This is the fixed half of a drone arm's fold hinge; 600 a year. Datum: x outward from the hinge face, z up from the arm's axis, in mm.

- Two plates, 44 apart and centred on the axis, take four M4 screws each, at x = -39 and -57, y = ±12.
- Fold pin: 6 mm, at x = -11, z = -26, with 21 between head and clip. The arm's tongue turns on it through 90 degrees downward, and is 14 wide over its bushes. Its heel ends the fold against this part's underside, at z = -17.5 from x = -22 to -11. A 3.2 fillet at its root stands behind the hinge face.
- Lock lever: 4 mm pin at x = -11, z = 27; cheeks 11.2 apart; it stops at 45 degrees up, where its heel, at x = -19, z = 33 when shut, lands on this part. Its spring needs a slot 6 wide with a floor at z = 19.
- A cable guide, 27.7 across with a flange of 29.2 x 1.7, sits in the face; the leads run on along the axis.
- From x = -24.5 inward a cover surrounds it, with a notch 38 wide that reaches z = 19.
- Load: 30 N m upward in flight. A dropped arm puts about 7.5 kN on the fold pin.
- Rain and dust.

Flight presses the arm against the hinge face, but the dropped arm sets the material. The fork is 21 mm wide with a 14.1 mm gap, so each cheek is 3.45 mm thick. Then 7,500 / (2 x 6 x 3.45) = 181 MPa presses on the pin holes, little more than a third of the yield of 7075-T6. I mill it from solid and anodise it.

A block 36 x 44 x 30 mm fills the space between the plates and is tapped M4 on both faces. A round neck of 34 mm joins it to the hinge face and passes the cover's notch. A 28 mm bore runs right through for the leads, with a seat 29.5 mm across and 2 mm deep for the guide's flange.

At that seat's lower edge the face has a relief, 18 x 12 mm and 2 mm deep, for the fillet at the tongue's root. The fork's mouth flares to guide the tongue in. Above, two ears carry the lever's pin, and their sloping backs stop the lever.

The part in CadQuery (millimetres):

```python
"""Hinge base."""

import math
import cadquery as cq

BLEND = 6.5  # between the neck and its lugs
PITCH = {2.5: 0.45, 3: 0.5, 4: 0.7, 6: 1}
DECK_GAP = 44
TUBE_D, TUBE_WALL = 30, 1  # the arm's carbon tube, whose inside sets the bore for the leads
TUBE_ID = TUBE_D - 2 * TUBE_WALL
SLEEVE_D = 34
KEEL = 17.5  # flats between the lugs
STUB_L = 33
BLOCK_L, BLOCK_W = 30, 36
BLOCK_SCREWS = [(-STUB_L - BLOCK_L / 2 + dx, y) for dx in (-9, 9) for y in (-12, 12)]
BLOCK_THREAD = 9
FOLD_PIN = (-11, -26)
FOLD_PIN_D = 6
FORK_W, FORK_R = 21, 8.5
TONGUE_W = 12
ROOT_RELIEF = (18, 12)  # in the base's face, for the fillet at the tongue's root
BUSH_FLANGE_T = 1
FORK_GAP, FORK_GAP_L = TONGUE_W + 2 * BUSH_FLANGE_T + 0.1, 26
FORK_FLARE = (4, 1)  # length and width of the lead-in at its mouth
LUG_TOP = 32
EAR_W = 11
SPRING_SLOT_W, SPRING_FLOOR = 6, 19
CORNER_R = 3.2  # the side profile's inside corners are 1 larger
GUIDE_SEAT = (29.5, 2)
LEVER_PIN, LEVER_PIN_D, LEVER_RANGE = (-11, 27), 4, 45
LEVER_HEEL_X = -19
LEVER_WEB_Z = 33


def corners(body, *points):
    """The body's edges whose middles lie nearest to these points."""
    return body.newObject([body.edges(cq.selectors.NearestToPointSelector(point)).val() for point in points])


def drill_depth(d, depth):
    return depth + 3 * PITCH[d]


def tapped_hole(d, depth):
    """A blind thread down from z = 0, with the tap drill's run-out and point."""
    r, deep = (d - PITCH[d]) / 2, drill_depth(d, depth)
    return (
        cq.Workplane("XZ")
        .polyline([(0, 0), (0, -deep - 0.6 * r), (r, -deep), (r, -depth), (d / 2, -depth), (d / 2, 0)])
        .close()
        .revolve(360, (0, 0, 0), (0, 1, 0))
    )


def lugged(diameter, length, *lugs):
    """A round bar along -x with blended lugs (width, reach along z)."""
    body = cq.Workplane("YZ").circle(diameter / 2).extrude(-length)
    for width, reach in lugs:
        body = body.union(cq.Workplane("YZ").center(0, reach / 2).rect(width, abs(reach)).extrude(-length))
    for width, reach in lugs:
        root = math.copysign(math.sqrt(diameter**2 - width**2) / 2, reach)
        body = corners(body, (-length / 2, -width / 2, root), (-length / 2, width / 2, root)).fillet(BLEND)
    return body


def lever_stop():
    """Where the lever's heel lands on the base's ears, with the lever fully up."""
    x, z = LEVER_HEEL_X - LEVER_PIN[0], LEVER_WEB_Z - LEVER_PIN[1]
    c, s = math.cos(math.radians(LEVER_RANGE)), math.sin(math.radians(LEVER_RANGE))
    return cq.Vector(LEVER_PIN[0] + x * c - z * s, LEVER_PIN[1] + x * s + z * c)


def base_side():
    """Side profile of the hinge base: ears for the lever above, the fork below."""
    crown = cq.Vector(LEVER_PIN[0] - 2, LUG_TOP)
    back = lever_stop() + (lever_stop() - crown).normalized()
    fork_back, fork_z = FOLD_PIN[0] - FORK_R, FOLD_PIN[1] - FORK_R
    side = (
        cq.Workplane("XZ")
        .polyline([
            (0, fork_z), (0, LUG_TOP), (crown.x, crown.y), (back.x, back.y), (back.x, KEEL), (-STUB_L, KEEL),
            (-STUB_L, DECK_GAP / 2), (-STUB_L - BLOCK_L, DECK_GAP / 2),
            (-STUB_L - BLOCK_L, -DECK_GAP / 2), (-STUB_L, -DECK_GAP / 2),
            (-STUB_L, -KEEL), (fork_back, -KEEL), (fork_back, fork_z),
        ])
        .close()
        .extrude(BLOCK_W, both=True)
    )
    side = corners(side, (0, 0, fork_z), (fork_back, 0, fork_z)).fillet(FORK_R)
    side = corners(side, (0, 0, LUG_TOP), (crown.x, 0, crown.y)).fillet(3)
    return corners(
        side, (back.x, 0, KEEL), (-STUB_L, 0, KEEL), (-STUB_L, 0, -KEEL), (fork_back, 0, -KEEL)
    ).fillet(CORNER_R + 1)


def fork_gap():
    """The gap that takes the tongue, with a flared mouth."""
    length, flare = FORK_FLARE
    side = [(-FORK_GAP_L, FORK_GAP / 2), (-length, FORK_GAP / 2), (length, FORK_GAP / 2 + 2 * flare)]
    return (
        cq.Workplane("XY")
        .workplane(offset=-KEEL)
        .polyline([(x, -y) for x, y in side] + side[::-1])
        .close()
        .extrude(-SLEEVE_D)
    )


def make_hinge_base():
    base = lugged(SLEEVE_D, STUB_L, (EAR_W, LUG_TOP + 1), (FORK_W, FOLD_PIN[1] - FORK_R - 1))
    base = base.intersect(base_side())

    # the block between the decks
    block = (
        cq.Workplane("YZ", origin=(-STUB_L, 0, 0))
        .rect(BLOCK_W, DECK_GAP)
        .extrude(-BLOCK_L)
        .edges("|X")
        .fillet(2)
    )
    base = base.union(block)

    # cable way
    base = base.copyWorkplane(cq.Workplane("YZ")).cboreHole(TUBE_ID, *GUIDE_SEAT)

    # room for the tongue's root
    base = base.cut(
        cq.Workplane("YZ").center(0, -GUIDE_SEAT[0] / 2).slot2D(*ROOT_RELIEF).extrude(-GUIDE_SEAT[1])
    )
    base = base.cut(fork_gap())

    # room for the lever's spring
    base = base.cut(
        cq.Workplane("XY", origin=(0, 0, SPRING_FLOOR))
        .box(2 * FORK_GAP_L, SPRING_SLOT_W, SLEEVE_D, centered=(True, True, False))
    )

    for pin, d in ((FOLD_PIN, FOLD_PIN_D), (LEVER_PIN, LEVER_PIN_D)):
        base = base.cut(cq.Workplane("XZ").center(*pin).circle(d / 2).extrude(BLOCK_W, both=True))

    thread = tapped_hole(4, BLOCK_THREAD)
    for x, y in BLOCK_SCREWS:
        hole = thread.translate((x, y, DECK_GAP / 2))
        base = base.cut(hole).cut(hole.mirror("XY"))
    return base


result = make_hinge_base()
```
